- Two of these, one from each side, form a robot arm's shoulder hinge. The middle stays open for hoses, so neither may reach across.
- Datum: the column's outer face, measured inward.
- Column wall: 10 mm thick, 35 mm hole, three M5 threads on a 48 mm circle.
- Lined bush in the arm: 35 mm bore, from 10.5 to 36.5 mm. The arm swings 110° at 5° a second.
- Hoses need the space beyond 38 mm.
- Load: up to 23 kN across the pin, from the lift cylinders at full pressure.
- It must come out again after years in rain, with access from outside only.
- 20 a year.

With no shaft across the middle, each pin is a short cantilever and its head has to resist tilting. The load acts 13.5 mm inside the wall's inner face: 23 kN × 13.5 mm = 310 N m, which bends the 35 mm journal to about 74 MPa. In 42CrMo4 that leaves ample margin. On the bush it makes 23,000 / (35 × 26) = 25 MPa.

The journal is 37 mm long, just past the bush's end, and 0.06 mm under size so that the bush turns freely on it. It is induction-hardened and ground where the bush runs.

The head is 62 mm across and 6 mm thick. That spreads the tilting force over the wall, and leaves room for three countersunk M5 screws outside the journal. They also stop the pin from turning in the wall.

An M8 thread in the head's middle takes a puller. The pin is turned from bar. It is zinc-plated and goes in greased, so that it doesn't rust fast in the wall's hole.

The model, in build123d:

```python
"""Shoulder pin. z = 0 is the column's outer face and z points outward, so the journal runs inward to -z."""

import math
from build123d import *

PITCH = {3: 0.5, 4: 0.7, 5: 0.8, 6: 1, 8: 1.25, 10: 1.5, 12: 1.75, 14: 1.5, 16: 1.5, 20: 1.5, 22: 1.5, 30: 1.5}  # ISO 261; fine from M14
CLEAR = {3: 3.4, 4: 4.5, 5: 5.5, 6: 6.6, 8: 9, 10: 11, 12: 13.5}  # ISO 273
SUNK_HEAD = 2.24  # ISO 10642, times d
RUN = 0.06
SHOULDER_HINGE = dict(pin=35, head=62, head_t=6, pcd=48, long=37, bush=39, flange=47, flange_t=2, spigot=48, boss=54, boss_long=24)
PULLER_THREAD = 12
Z = Vector(0, 0, 1)
CUT = Mode.SUBTRACT


def spot(axis, point, along):
    """The place of a point (y, z), (x, z) or (x, y) at a coordinate along x, y or z."""
    return Vector(*point[:"xyz".index(axis)], along, *point["xyz".index(axis):2])


def circle_of(pcd, count, start=0, centre=(0, 0)):
    angles = count if isinstance(count, list) else [start + 360 * k / count for k in range(count)]
    return [(centre[0] + pcd / 2 * math.cos(math.radians(a)), centre[1] + pcd / 2 * math.sin(math.radians(a))) for a in angles]


def outline(points):
    """A sketch through corners (u, v) or (u, v, radius)."""
    corners = [p[:2] for p in points]
    if sum(a[0] * b[1] - a[1] * b[0] for a, b in zip(corners, corners[1:] + corners[:1])) < 0:
        corners.reverse()
    with BuildSketch() as sketch:
        Polygon(*corners, align=None)
        for u, v, radius in [p for p in points if len(p) > 2 and p[2]]:
            fillet(sketch.vertices().sort_by_distance((u, v, 0))[0], radius)
    return sketch.sketch


def rounds(axis, points, d, a, b, mode=Mode.ADD):
    with Locations(*[Plane(spot(axis, p, (a + b) / 2), z_dir=spot(axis, (0, 0), 1)) for p in points]):
        Cylinder(d / 2, abs(b - a), mode=mode)


def holes(axis, points, d, a, b):
    rounds(axis, points, d, a, b, CUT)


def tapped(axis, points, size, mouth, floor):
    """Blind threads, each with its core hole three pitches deeper."""
    holes(axis, points, size, mouth, floor)
    holes(axis, points, size - PITCH[size], floor, floor + math.copysign(3 * PITCH[size], floor - mouth))


def countersunk(axis, points, size, face, back):
    with Locations(*[Plane(spot(axis, p, face), z_dir=spot(axis, (0, 0), face - back)) for p in points]):
        CounterSinkHole(CLEAR[size] / 2, SUNK_HEAD * size / 2, abs(face - back), 90)


def turned(profile, about=Axis.Z, mode=Mode.ADD):
    """Revolves a half section of (radius, length) points."""
    plane = Plane.XZ if about.direction.Z else Plane(about.position, x_dir=Z, z_dir=Z.cross(about.direction))
    revolve(plane * outline(profile), about, mode=mode)


def eased(profile):
    """A half section in which each corner (radius, length, c) is chamfered by c."""
    points = []
    for before, corner, after in zip(profile[-1:] + profile, profile, profile[1:] + profile[:1]):
        here = Vector(corner[:2])
        points += [tuple(here + (Vector(p[:2]) - here).normalized() * corner[2])[:2] for p in (before, after)] if len(corner) > 2 else [corner]
    return points


O = [(0, 0)]
hinge = SHOULDER_HINGE

r = (hinge["pin"] - RUN) / 2
with BuildPart() as pin:
    turned(eased([(0, -hinge["long"]), (r, -hinge["long"], 1), (r, 0), (hinge["head"] / 2, 0), (hinge["head"] / 2, hinge["head_t"], 0.8), (0, hinge["head_t"])]))
    countersunk("z", circle_of(hinge["pcd"], 3), 5, hinge["head_t"], 0)
    tapped("z", O, 8, hinge["head_t"], hinge["head_t"] - PULLER_THREAD)

result = pin.part
```
